- Purpose: a trough in which the upper run of an energy chain lies and slides as a welding carriage travels.
- Chain: 130 mm wide, 60 mm high, about 8 kg per metre with its cables and hoses.
- Supports: two level seats, each 50 mm long and 210 mm wide, 1040 mm apart along the run. Each has two M8 threads, 85 mm to either side of the centreline.
- The run to be covered starts 320 mm behind the rear seat and ends 640 mm beyond the front one.
- The chain must not climb out sideways.
- Workshop air with grinding dust; no painting wanted on the sliding surface.
- Three a year.

A folded channel is the simplest trough at three a year: one blank, four bends, no welding. It is 3 mm galvanised sheet, which needs no paint where the chain slides.

The tray is 2000 mm long, the sum of 320, 1040 and 640 mm. Outside it is 210 mm wide, the same as the seats, which by itself would leave 37 mm on each side of the chain. So the sides, 50 mm high, turn inward at the top in lips, whose edges lie 70 mm from the centreline and leave the chain 5 mm of play on each side. To climb out, it would have to rise by 47 mm. The lips lie 13 mm below the chain's top, clear of the plate that draws its moving end.

Sides and lips also make the tray stiff. The tray itself weighs about 8.5 kg per metre, little more than the chain, so the longest overhang carries only (8 + 8.5) x 9.81 x 0.64² / 2 = 33 N m.

Four 9 mm holes take M8 button screws from above. At 85 mm from the centreline they lie outside the 130 mm chain, which clears the heads by 13 mm while it runs centred. Without the lips it could stray by 37 mm and run onto the heads, which stand 4.4 mm high; the lips stop it 8 mm short of them. The screws are set in by hand under the lips, and the holes go through the lips too, so that the 5 mm key reaches them from above.

The chain runs in and out at both ends of the tray, so over the last 60 mm each lip is cut back at a slant, by 15 mm at the end, to lead the chain in. The chain rubs on the edges of the lips, so these are rounded to 1 mm before the sheet is folded; the program draws them square.

CAD program (build123d, mm):

```python
"""Upper tray.

x = 0 is the middle of its length, with the rear seat at -680 and the front one at 360; y = 0 is its centreline and z = 0 its underside.
The constants for x and y are places in the whole machine, and are taken back to this origin below."""

from build123d import *

X, Y, Z = Vector(1, 0, 0), Vector(0, 1, 0), Vector(0, 0, 1)
CUT = Mode.SUBTRACT
UPRIGHT = (Align.CENTER, Align.CENTER, Align.MIN)


def both(half, about=0):
    return about - half, about + half


def grid(xs, ys, zs):
    xs, ys, zs = (v if isinstance(v, (tuple, list)) else [v] for v in (xs, ys, zs))
    return [Vector(x, y, z) for x in xs for y in ys for z in zs]


def aim(point, way):
    """The place at a point whose z axis lies along way."""
    return Plane(point, x_dir=Y if abs(way.X) > 0.9 else X, z_dir=way).location


def seats(points, way, *places):
    """Places for screws at these points, heads toward way, repeated at each of the places."""
    return [place * aim(point, way) for place in places or [Pos()] for point in points]


CLEAR = {3: 3.4, 4: 4.5, 5: 5.5, 6: 6.6, 8: 9, 10: 11, 12: 13.5, 14: 15.5, 16: 17.5, 20: 22}


DUCT_Y = -940
TRAY_Y, TRAY_W, TRAY_T, TRAY_SCREW_Y = DUCT_Y, 210, 3, both(85, DUCT_Y)
UPPER_TRAY_L, UPPER_TRAY_H = 2000, 50
UPPER_TRAY_X = -2860
# The lips' edges keep the chain off the screw heads; at both ends they are cut back at a slant to lead it in. They are rounded to 1, which is not drawn.
# TRAY_LIP_Y is measured from the tray's own centreline
TRAY_LIP_Y, TRAY_LEAD = 70, (60, 15)
TRAY_HALF = [(TRAY_LIP_Y, UPPER_TRAY_H - TRAY_T / 2), ((TRAY_W - TRAY_T) / 2, UPPER_TRAY_H - TRAY_T / 2), ((TRAY_W - TRAY_T) / 2, TRAY_T / 2)]
UPPER_TRAY_PROFILE = [(-y, z) for y, z in TRAY_HALF] + TRAY_HALF[::-1]
TRAY_BRACKET_X = (-3540, -2500)


def holes(d, points, way, depth=None):
    """Holes that go in along way, to a depth or right through."""
    with Locations(*seats(points, way)):
        if depth:
            Cylinder(d / 2, depth, align=UPRIGHT, mode=CUT)
        else:
            Hole(d / 2)


def folded_section(plane, corners, t, radius):
    """Sheet of thickness t along a middle line, with this inside radius at each fold."""
    with BuildSketch(plane) as section:
        with BuildLine():
            FilletPolyline(*corners, radius=radius + t / 2)
        trace(line_width=t)
    return section.sketch


length = UPPER_TRAY_L
x = UPPER_TRAY_X
screws = {8: grid(TRAY_BRACKET_X, TRAY_SCREW_Y, 0)}

with BuildPart() as channel:
    extrude(folded_section(Plane.YZ, UPPER_TRAY_PROFILE, TRAY_T, TRAY_T), amount=length / 2, both=True)
    run, out = TRAY_LEAD
    mouth = [(length / 2 - run, -TRAY_LIP_Y), (length / 2, -TRAY_LIP_Y - out), (length / 2, TRAY_LIP_Y + out), (length / 2 - run, TRAY_LIP_Y)]
    with BuildSketch(Plane.XY.offset(UPPER_TRAY_H)) as mouths:
        for s in (-1, 1):
            Polygon(*[(s * u, s * v) for u, v in mouth], align=None)
    extrude(mouths.sketch, amount=2 * TRAY_T, both=True, mode=CUT)
    for d, points in screws.items():
        holes(CLEAR[d], [(p.X - x, p.Y - TRAY_Y, TRAY_T) for p in points], Z)  # through the lips too, for the key

result = channel.part
```
